The top plate of an electrolyzer stack clamps the cells and carries all the pipe connections. Datum: the centre of its underside.

- 44 M16 bolts in 20 mm sleeves, in a square ring at ±321.75, twelve a side at 58.5 pitch. Each presses down with 45 kN through a 50 mm washer.
- A press adds 414 kN through a block 570 mm square, located by two 16 mm dowels at (±200, 0). It should bear only at the middle of the front and rear edges.
- The cells push back with 2,394 kN over a 617 mm square. Gas in them raises this, and the clamp with it, to 2,540 kN at 30 bar and 2,620 at the proof pressure.
- Fluids come up at 16 points: water at y ±294, x ±58.5, ±175.5, ±292.5; hydrogen at x ±289, y ±117. Each needs a G3/4 port in the nearest side, for 30 bar, proof 43.
- Two 20 mm guide pins at (−234, −321.75) and (117, 321.75) reach up to 61 mm in.
- Pure water, 80 °C; 50 a year.

Pure hot water and hydrogen run through the plate itself, so it is milled from an austenitic stainless steel, 316LN. At 700 × 700 × 75 mm the worst bending, front to rear, is (990 × 242 + 207 × 259 − 1,197 × 154) kN·mm over 656,000 mm³: 166 MPa, or nearly 180 through the nearest bolt holes. Gas at 30 bar raises that by 6%, to about 188, and the proof pressure by 9%, to about 194. 316L yields at about 220 cold but only about 180 at 80 °C, so in use it would be stressed some 4% past its yield. 316LN with a yield of at least 280 cold keeps over 210 at 80 °C, 12% above the stress in use and 8% above that at proof. The order must state this yield and ask for a certificate of it, as some standards want only 205 of 316LN.

Each port lies midway between two bolts. Their 21 mm holes leave 37.5 mm of steel there, so an 18 mm bore passes with 9.75 mm on each side; the thread's wider core hole ends beside them and leaves 7 mm. It meets a 16 mm riser drilled up from below to mid-thickness. A spot face round each thread takes a bonded seal.

On top, spot faces 51 mm wide and 5 deep centre the bolts' washers. Two pads, 120 × 50 mm and 1 mm proud, take the press's load at the front and rear. The pin holes are 20.3 mm wide and 64 deep, blind, which leaves 3 mm beyond the pins. M12 threads in the sides take lifting eyes.

The model, in build123d:

```python
"""Ported plate, of 316LN with a yield of at least 280 MPa cold."""

import math
from build123d import *

COARSE = {10: 1.5, 12: 1.75, 16: 2, 42: 4.5}
TAP_RUNOUT = 3  # pitches of core hole under a blind thread
TIP_ROOM = 3  # spare depth of a blind hole
DRILL_POINT = 118
EDGE = 1  # lead-ins and broken edges
PLATE_T = 75
PORTED_W, PORTED_R = 700, 28
BLOCK_PAD_W, BLOCK_PAD_D, BLOCK_PAD_H, BLOCK_PAD_R = 120, 50, 1, 10  # the press's load enters at front and rear, where the plates bow apart most
SIDE_EYE_D, SIDE_EYE_DEPTH = 12, 22  # eye bolts that lift one plate
PORTED_EYE_Y = 292.5
BOLTS_A_SIDE, BOLT_PITCH = 12, 58.5
BOLT_RING = (BOLTS_A_SIDE - 1) * BOLT_PITCH / 2
SLEEVE_HOLE = 21
BOLT_SETTING = 6  # the lower nuts set each bolt up or down to suit the height of the cells
SEAT_SPOT_D, SEAT_SPOT_DEPTH = 51, 5  # the seat washer lies in a spot face
BLOCK_W = 570
DOWEL_D = 16
DOWEL_L = 40
DOWEL_SPAN = 400
PIN_HOLE = 20.3
PIN_DEPTH = 55  # the pins reach the ported plate while the slack seals hold it about 35 higher
PIN_ROOM = PIN_DEPTH + BOLT_SETTING + TIP_ROOM  # their holes in that plate clear them over the lowest cells
WATER_MANIFOLD = 294
WATER_SLOTS = 6
GAS_MANIFOLD = 289
RISER_D = 16
PORT_D = 26.44
PORT_CORE = 24.5
PORT_PITCH, GAS_PORT_Y = 2 * BOLT_PITCH, 2 * BOLT_PITCH
SPOT_D, SPOT_DEPTH = 44, 1.5
PORT_CHAMFER_D, PORT_THREAD_L, PORT_CORE_L, PORT_BORE = 27.5, 16, 22, 18


def row(count, pitch, about=(0,)):
    """Evenly spaced places about each of the given middles."""
    return [middle + (i - (count - 1) / 2) * pitch for middle in about for i in range(count)]


BOLT_ROW = row(BOLTS_A_SIDE, BOLT_PITCH)
BOLTS = [(x, y) for y in BOLT_ROW for x in BOLT_ROW if BOLT_RING in (abs(x), abs(y))]
PINS = [(-4 * BOLT_PITCH, -BOLT_RING), (2 * BOLT_PITCH, BOLT_RING)]  # the layers go on one way only
DOWELS = [(side * DOWEL_SPAN / 2, 0) for side in (-1, 1)]
BLOCK_PADS = [(0, y) for y in row(2, BLOCK_W - 2 * EDGE - BLOCK_PAD_D)]
WATER_PORT_X = row(WATER_SLOTS, PORT_PITCH)
GAS_SLOT_Y = (-GAS_PORT_Y, GAS_PORT_Y)
PORTS = [(x, side * WATER_MANIFOLD, (0, side, 0)) for side in (-1, 1) for x in WATER_PORT_X] + [
    (side * GAS_MANIFOLD, y, (side, 0, 0)) for side in (1, -1) for y in GAS_SLOT_Y]
RISERS = [(x, y) for x, y, _ in PORTS]
PORT_FACE = PORTED_W / 2 - SPOT_DEPTH
PORT_BORE_L = PORT_FACE - GAS_MANIFOLD + RISER_D / 2 + TIP_ROOM  # its full diameter runs past the riser


def port_seats(z):
    """The spot faces of the ports, their normals outward."""
    return [Plane((out[0] * PORT_FACE or x, out[1] * PORT_FACE or y, z), x_dir=(-out[1], out[0], 0), z_dir=out) for x, y, out in PORTS]


def side_eyes(width, y):
    """The mouths of a steel plate's four lifting holes, their normals outward."""
    return [Plane((i * width / 2, j * y, PLATE_T / 2), z_dir=(i, 0, 0)) for i in (-1, 1) for j in (-1, 1)]


def on_top(places, z=PLATE_T):
    return [Plane((x, y, z)) for x, y in places]


def underneath(places, z=0):
    return [Plane((x, y, z), z_dir=(0, 0, -1)) for x, y in places]


def tap_drill(d):
    return round(d - COARSE[d], 1)


def point_depth(d, angle):
    return d / 2 / math.tan(math.radians(angle / 2))


def point(d, angle):
    """The cone that a pointed tool leaves, at the current places."""
    Cone(0, d / 2, point_depth(d, angle), align=(Align.CENTER, Align.CENTER, Align.MAX), mode=Mode.SUBTRACT)


def drill(places, d, depth, mouth=0):
    """Blind holes that end in the drill's point, in the part that is being built; mouth is their countersink."""
    with Locations(*places):
        if mouth:
            CounterSinkHole(d / 2, mouth / 2, depth, counter_sink_angle=90)
        else:
            Hole(d / 2, depth)
        with Locations((0, 0, -depth)):
            point(d, DRILL_POINT)


def pierce(places, d):
    """Through holes with a lead-in, in the part that is being built."""
    with Locations(*places):
        CounterSinkHole(d / 2, d / 2 + EDGE, counter_sink_angle=90)


def sink(places, d, depth):
    """Seats with a lead-in and a flat floor, in the part that is being built."""
    with Locations(*places):
        CounterSinkHole(d / 2, d / 2 + EDGE, depth, counter_sink_angle=90)


def tap(places, d, depth):
    """Blind tapped holes with countersunk mouths, in the part that is being built."""
    sink(places, d, depth)
    drill(places, tap_drill(d), depth + TAP_RUNOUT * COARSE[d])


def steel_plate(width, depth, radius, top_chamfer=EDGE):
    with BuildPart() as plate:
        with BuildSketch():
            RectangleRounded(width, depth, radius)
        extrude(amount=PLATE_T)
        chamfer(plate.edges().group_by(Axis.Z)[0], EDGE)
        chamfer(plate.edges().group_by(Axis.Z)[-1], top_chamfer)
    return plate.part


with BuildPart() as plate:
    add(steel_plate(PORTED_W, PORTED_W, PORTED_R))
    with BuildSketch(*on_top(BLOCK_PADS)):
        RectangleRounded(BLOCK_PAD_W, BLOCK_PAD_D, BLOCK_PAD_R)
    extrude(amount=BLOCK_PAD_H)
    with Locations(*on_top(BOLTS)):
        Hole(SEAT_SPOT_D / 2, SEAT_SPOT_DEPTH)
    pierce(on_top(BOLTS, PLATE_T - SEAT_SPOT_DEPTH), SLEEVE_HOLE)
    seats = port_seats(PLATE_T / 2)
    with Locations(*seats):
        Cylinder(SPOT_D / 2, SPOT_DEPTH, align=(Align.CENTER, Align.CENTER, Align.MIN), mode=Mode.SUBTRACT)
        CounterSinkHole(PORT_D / 2, PORT_CHAMFER_D / 2, PORT_THREAD_L, counter_sink_angle=90)
    drill(seats, PORT_CORE, PORT_CORE_L)
    drill(seats, PORT_BORE, PORT_BORE_L)
    drill(underneath(RISERS), RISER_D, PLATE_T / 2)
    drill(underneath(PINS), PIN_HOLE, PIN_ROOM, mouth=PIN_HOLE + 2 * EDGE)
    sink(on_top(DOWELS), DOWEL_D, DOWEL_L / 2)
    tap(side_eyes(PORTED_W, PORTED_EYE_Y), SIDE_EYE_D, SIDE_EYE_DEPTH)

result = plate.part
```
